Seal the removable deck of an amphibious rover against its hull rim. The deck is 3 mm plastic and bends between its screws, so the seal must close on a light load.

From the common centre of deck and opening:
- the deck measures 276 x 385 mm;
- the rim's opening measures 249 x 358 mm, with corners of radius 8 mm;
- 24 metal rings, 6 mm across and 2 mm high, stand round the screws and set the gap. They lie evenly on a rectangle 261 x 370 mm, six along each short side and eight along each long one.

Splashes and short dips reach the joint. The deck slides by about 0.4 mm at its ends as it warms and cools. The seal is replaced when the deck has been opened often; plan on one a year.

A light clamping load and a deck that bends call for something much softer than solid rubber. I use closed-cell foam, which takes up no water, and cut it flat with the laser. As one closed ring it has no butt joints to leak.

The gap is fixed at 2 mm by the metal rings. Foam 3 mm thick is then squeezed by a third, however hard a screw is turned.

The outline follows the deck outside and the opening inside, which leaves a band 13.5 mm wide. Each ring sits in a 6 mm hole, so the foam also locates the rings while the deck is laid down. Past a ring, at least 3 mm of foam remains on the inside and 4.5 mm on the outside, so the seal runs unbroken on both sides of every screw.

The part in FreeCAD (millimetres):

```python
"""Deck gasket."""

import FreeCAD as App
import Part
from FreeCAD import Vector

HULL_T = 1.5
HULL_W = 280
STEM_Y = -264
SIDE_X = HULL_W / 2
INNER_X = SIDE_X - HULL_T
HATCH_END_Y = 122
DECK_GAP = 0.5
DECK_GASKET_T, DECK_STOP = 3, (3, 6, 2)  # the deck is screwed down onto DIN 988 rings that lie in the foam
RIM_LAND, RIM_CORNER = 14, 8
DECK_L = HATCH_END_Y - STEM_Y - 2 * DECK_GAP
DECK_W = 2 * (INNER_X - DECK_GAP)
HATCH_L, HATCH_W = HATCH_END_Y - STEM_Y - 2 * RIM_LAND, 2 * (INNER_X - RIM_LAND)
DECK_SCREWS = [((HATCH_W + RIM_LAND - 2) * (i / 5 - 0.5), (HATCH_L + RIM_LAND - 2) * (j / 7 - 0.5))
               for i in range(6) for j in range(8) if i in (0, 5) or j in (0, 7)]


def rounded_plate(width, length, radius):
    """A plate of the gasket's thickness, centred on the origin, with rounded corners."""
    plate = Part.makeBox(width, length, DECK_GASKET_T, Vector(-width / 2, -length / 2, 0))
    corners = [e for e in plate.Edges if abs(e.CenterOfMass.z - DECK_GASKET_T / 2) < 1e-6]
    return plate.makeFillet(radius, corners)


gasket = rounded_plate(DECK_W, DECK_L, 1).cut(rounded_plate(HATCH_W, HATCH_L, RIM_CORNER))
gasket = gasket.cut([Part.makeCylinder(DECK_STOP[1] / 2, DECK_GASKET_T, Vector(x, y, 0))
                     for x, y in DECK_SCREWS])

result = gasket
Part.show(result)
```
